A welded portal stands astride a truck's body, with one flat foot against each side. It is built slightly wide so that it can be lowered over the painted body. The gap at each foot, nominally 1.5 mm, must be filled before the bolts are tightened, or they would bend the posts inward.

Positions are from the centre of the foot, seen from the side.
- Foot: 150 x 150 mm.
- Four M10 bolts at ±62 mm lengthwise and ±43 mm in height.
- A 25 mm cable passage in the centre.
- Two 8 mm pins at ±26 mm, 60 mm below the centre. The portal already rests on them when the filler goes in, from above.
- A door hinge ends 79 mm ahead of the centre.
- The filler must carry the bolts' clamping over the whole foot and not rust.
- Quantity: 400 a year.

The filler has to arrive last, with the portal standing on its pins. Closed holes for the pins would make that impossible, so each becomes a slot that is open at the lower edge. It starts about 15 mm wide and narrows to 8.6 mm, which leads the plate down over the pins.

The bolts aren't in yet at that moment, so their four holes can be plain 11 mm circles. A 25 mm hole leaves the cable passage free.

The plate covers the full 150 x 150 mm foot, with 12 mm corners, so the clamping spreads evenly; it ends 4 mm short of the hinge. A single 1.52 mm sheet would fill the nominal gap only between bare faces. Paint on body and foot, some 0.08 mm each, leaves 1.36 mm, so that sheet would be 0.16 mm too thick to slide in. The two welded widths, some 850 mm each, can also stray by a millimetre or more, which one thickness can't follow. So the same outline is cut from 0.2, 0.5 and 1 mm sheet, and a stack is picked for each foot with a feeler gauge. The stacks rise in steps of 0.2 mm at most: in a gap of 1.36 mm, 1 and 0.2 mm go in, and the bolts close the last 0.16 mm. Mild steel is enough under pure compression: cold-rolled DC01, since S235 isn't sold in sheet this thin. Laser cutting makes the whole outline in one pass, and zinc plating adds less thickness than paint.

The model, in FreeCAD, takes the thickness and shows the 1 mm sheet:

```python
"""Tower shim."""

from math import radians, sin
import FreeCAD as App
import Part
from FreeCAD import Vector

SHIM_TS = (1, 0.5, 0.2)  # DC01 sheet, zinc plated; a stack is picked for each foot
CLEAR = {3: 3.4, 4: 4.5, 5: 5.5, 6: 6.6, 8: 9, 10: 11, 12: 13.5, 16: 17.5}

TOWER_BOLTS = (124, 86)
TOWER_FOOT = (150, 150)
WAY_D = 25
DOWEL = (8, 24)
TOWER_DOWELS = [(-26, -60), (26, -60)]
SIDES = (-1, 1)


def grid(dx, dy):
    """The corners of a screw pattern; two points if one side is 0."""
    return sorted({(i * dx / 2 + 0, j * dy / 2 + 0) for i in SIDES for j in SIDES})


def dowel_slot(r, corner, thickness):
    """A cutter for a flared slot, with its dowel at the origin."""
    c = r - corner
    m = c + corner * sin(radians(45))
    path = Part.makePolygon([
        Vector(-r, c, 0), Vector(-r, -6, 0), Vector(-9, -20, 0),
        Vector(9, -20, 0), Vector(r, -6, 0), Vector(r, c, 0),
    ])
    edges = path.Edges + [
        Part.Arc(Vector(r, c, 0), Vector(m, m, 0), Vector(c, r, 0)).toShape(),
        Part.LineSegment(Vector(c, r, 0), Vector(-c, r, 0)).toShape(),
        Part.Arc(Vector(-c, r, 0), Vector(-m, m, 0), Vector(-r, c, 0)).toShape(),
    ]
    face = Part.Face(Part.Wire(edges))
    return face.translated(Vector(0, 0, -1)).extrude(Vector(0, 0, thickness + 2))


def drill(shape, d, places, thickness):
    """Plain holes, right through."""
    for x, y in places:
        shape = shape.cut(Part.makeCylinder(d / 2, thickness + 2, Vector(x, y, -1)))
    return shape


def tower_foot(thickness):
    r = DOWEL[0] / 2 + 0.3
    width, depth = TOWER_FOOT
    part = Part.makeBox(width, depth, thickness, Vector(-width / 2, -depth / 2, 0))
    corners = [e for e in part.Edges if abs(e.CenterOfMass.z - thickness / 2) < 1e-6]
    part = part.makeFillet(12, corners)
    slot = dowel_slot(r, 4, thickness)
    for x, y in TOWER_DOWELS:
        part = part.cut(slot.translated(Vector(x, y, 0)))
    part = drill(part, CLEAR[10], grid(*TOWER_BOLTS), thickness)
    part = drill(part, WAY_D, [(0, 0)], thickness)
    return part


def make_tower_shim(thickness):
    return tower_foot(thickness)


result = make_tower_shim(SHIM_TS[0])  # the other two differ only in thickness
Part.show(result)
```
